The front of each flooded boat thruster needs a fairing over the shaft's end. Two thrusters a boat, 80 pieces a year, in salt water at up to 2 m/s.

Datum: the motor base's front face, on the shaft's axis. The base is 40 across, with a recess 35 across and 6 deep, and two M3 threads 13.5 either side of the axis, in 9 mm bosses that stand in the recess, level with the face. A collar 12 across turns on the shaft and the shaft's end stands 10 mm ahead of the face; neither may be touched.

A 7 mm motor cable comes forward out of the base 11 mm off the axis, at right angles to the line of the screws, and must turn away to the side. It is soldered at the motor and has a large plug moulded on its other end. The fairing must still come off without cutting it.

The cable decides this part. No closed hole would let the fairing off past a moulded plug, so the cable's way is a slot 9 wide, open to the rim. It leads out at 54° to the axis, and the fairing slides straight forward past the cable.

The body is 40 across to match the base, 34 long and rounded at the front. The side wall is 2.5 mm, which leaves a hollow 35 across round the turning collar. Sintered PA12 gives slot, hollow and bosses in one piece without a mould.

Two 10 mm bosses take M3 screws whose heads sit 10 mm ahead of the face, in 6.2 mm bores from the front. Lips 34.6 across enter the base's recess by 2 mm and centre the cone, so the screws only hold it.

The part in build123d (millimetres):

```python
"""Nose cone. The cable's way is a slot, open to the rim: the cone slides on and off past the cable.
z runs aft along the shaft's axis, and the motor base's front face is at z = -10."""

import math
from build123d import *

def sin(degrees):
    return math.sin(math.radians(degrees))


def cos(degrees):
    return math.cos(math.radians(degrees))


def circle(radius, count, start=0.0):
    return [(radius * cos(start + 360 * k / count), radius * sin(start + 360 * k / count)) for k in range(count)]


CLEAR = {3: 3.4, 4: 4.5, 5: 5.5, 6: 6.6, 8: 9}
HUB_R = 20
HUB_FRONT = -10
NOSE_LONG = 34
NOSE_SCREWS = circle(13.5, 2, 90)
NOSE_SEAT = -20
LEAD_D, LEAD_R, LEAD_TURN, LEAD_ANGLE = 7, 11, -17, 54  # the motor cable, 3 x 2.5 mm2: its bare end goes through the base, and is soldered to the stator and potted
LEAD_SLOT = LEAD_D + 2  # in the nose cone


def rod(d, z0, z1, spots=((0, 0),), mode=Mode.ADD):
    with Locations(*((x, y, (z0 + z1) / 2) for x, y in spots)):
        Cylinder(d / 2, abs(z1 - z0), mode=mode)


def bore(d, z0, z1, spots=((0, 0),)):
    rod(d, z0, z1, spots, Mode.SUBTRACT)


def pegs(d, z0, z1, places, mode=Mode.ADD):
    """Cylinders along the z of each place."""
    add([Solid.make_cylinder(d / 2, z1 - z0, Plane(place).offset(z0)) for place in places], mode=mode)


def facing(x, y, z, way):
    return Plane((x, y, z), z_dir=way).location


way = Vector(sin(LEAD_ANGLE), 0, -cos(LEAD_ANGLE))
with BuildPart() as cone:
    for radius, long, mode in ((HUB_R, NOSE_LONG, Mode.ADD), (HUB_R - 2.5, NOSE_LONG - 4, Mode.SUBTRACT)):
        with BuildSketch(Plane.XZ):
            with BuildLine():
                Polyline((0, HUB_FRONT - long), (0, HUB_FRONT), (radius, HUB_FRONT), (radius, HUB_FRONT - 6))
                Bezier((radius, HUB_FRONT - 6), (radius, HUB_FRONT - 0.65 * long), (0.35 * radius, HUB_FRONT - long), (0, HUB_FRONT - long))
            make_face()
        revolve(axis=Axis.Z, mode=mode)
    rod(10, HUB_FRONT, NOSE_SEAT, NOSE_SCREWS)
    with BuildSketch(Plane.XY.offset(HUB_FRONT - 2)):  # two pilot lips that enter the base
        Circle(HUB_R - 2.7)
        Circle(HUB_R - 4.4, mode=Mode.SUBTRACT)
        Rectangle(2 * HUB_R, 20, mode=Mode.INTERSECT)
    extrude(amount=4)
    with BuildSketch(Plane.XY.offset(HUB_FRONT - 2)):
        Circle(HUB_R - 1)
        Circle(HUB_R - 4.4, mode=Mode.SUBTRACT)
    extrude(amount=2)
    bore(CLEAR[3], HUB_FRONT, NOSE_SEAT, NOSE_SCREWS)
    bore(6.2, NOSE_SEAT, HUB_FRONT - NOSE_LONG, NOSE_SCREWS)
    pegs(LEAD_SLOT, 0, HUB_R, [facing(LEAD_R, 0, LEAD_TURN, way)], Mode.SUBTRACT)
    with BuildSketch(Plane.XZ):
        far = Vector(LEAD_R, 0, LEAD_TURN) + way * HUB_R
        Polygon((LEAD_R, 0), (LEAD_R, LEAD_TURN), (far.X, far.Z), (far.X, 0), align=None)
    extrude(amount=LEAD_SLOT / 2, both=True, mode=Mode.SUBTRACT)

result = cone.part
```
